A pleated dust cover has to be fastened to the moving plate of a slide, at both ends of that plate, which makes 40 pieces a year. From the bed's top face and centre line, the plate's edge lies 56 to 71 mm up and takes three M4 screws at the middle and 150 mm to each side, 61 mm up; the cover ends in a 1 mm stiff flange, an upturned U 522 mm wide, 75 mm high and 9 mm broad, held by edge clips for 2.5 mm in all. The piece travels with the plate over a rail that reaches 243.5 mm from the centre and a motor bracket 54 mm high, it must not rub on the bed, and it carries only the cover's light pull in a damp, dusty place.

Since the clips grip 2.5 mm and the flange takes 1 mm of that, the frame is 1.5 mm sheet. Aluminium, laser-cut and powder coated, is enough for a part that only holds fabric.

It repeats the flange's outline, 522 mm wide and 75 mm high, so the clips reach over both edges at once. Behind the 9 mm flange the legs are 12 mm broad, which backs it fully and still leaves 5.5 mm beside the rail.

The opening's top edge is level with the plate's underside, 56 mm up. That passes the motor bracket by 2 mm and leaves a 19 mm crossbar, enough for the 4.5 mm screw holes at 61 mm.

The legs stop 6.5 mm above the bed, so they don't scrape along it. The cover's own fabric closes most of that gap.

CAD program (build123d, mm):

```python
"""Lower bellows frame."""

import math
from collections import namedtuple
from build123d import *

CLEAR = {3: 3.4, 4: 4.5, 5: 5.5, 6: 6.6, 8: 9, 10: 11}
DECK_Z = 685
TABLE_Y, TABLE_T = -10, 15
SHIM = (56, 92, 3)
RAIL_SEAT = 2
GUIDE = (84, 48, 40)
GUIDE_GAP = 6.5
RISER = (50, 18)
RISER_W = GUIDE[2] - RAIL_SEAT
ROOM = RISER_W + RISER[1]  # free height between two plates
BED_Z = DECK_Z + SHIM[2] + TABLE_T
Slide = namedtuple("Slide", "frame length width rail_v guide_u screw_v carried riser_us pleats apron travel")
LOWER = Slide(Pos(0, TABLE_Y, BED_Z), 640, 524, 232, 153, -120, 410, (-110, -65, 65, 110), 9, 13, 85)  # at the end of its travel a cover has 3 a pleat
FRAME_T = 1.5
FRAME_LEG = 12
FRAME_SCREW_VS = (-150, 0, 150)
FRAME_SCREW_W = 61
BELLOWS_H = 75
BELLOWS_INSET = 1
DOWN = (Align.CENTER, Align.CENTER, Align.MAX)
CUT = Mode.SUBTRACT
ALONG_X = Rot(0, 90, 0)


def lifted(places, by):
    return [p * Pos(0, 0, by) for p in places]


def drill(places, d, depth, point=False):
    with Locations(*places):
        Cylinder(d / 2, depth, align=DOWN, mode=CUT)
    if point:
        with Locations(*lifted(places, -depth)):
            Cone(0, d / 2, d / 2 / math.tan(math.radians(59)), align=DOWN, mode=CUT)


def outline(points, plane=Plane.XY, radius=0):
    with BuildSketch(plane) as sketch:
        Polygon(*points, align=None)
        if radius:
            fillet(sketch.vertices(), radius)
    return sketch.sketch


def bellows_half(s):
    return s.width / 2 - BELLOWS_INSET


def portal(half, top, inner_half, inner_top, u=0, foot=1):
    """An upturned U across the slide."""
    return outline([(half, foot), (half, top), (-half, top), (-half, foot), (-inner_half, foot), (-inner_half, inner_top), (inner_half, inner_top), (inner_half, foot)], Plane.YZ.offset(u))


s = LOWER

with BuildPart() as frame:
    extrude(portal(bellows_half(s), BELLOWS_H, bellows_half(s) - FRAME_LEG, ROOM, foot=GUIDE_GAP), FRAME_T, dir=(1, 0, 0))
    drill([Pos(FRAME_T, v, FRAME_SCREW_W) * ALONG_X for v in FRAME_SCREW_VS], CLEAR[4], FRAME_T)

result = frame.part
```
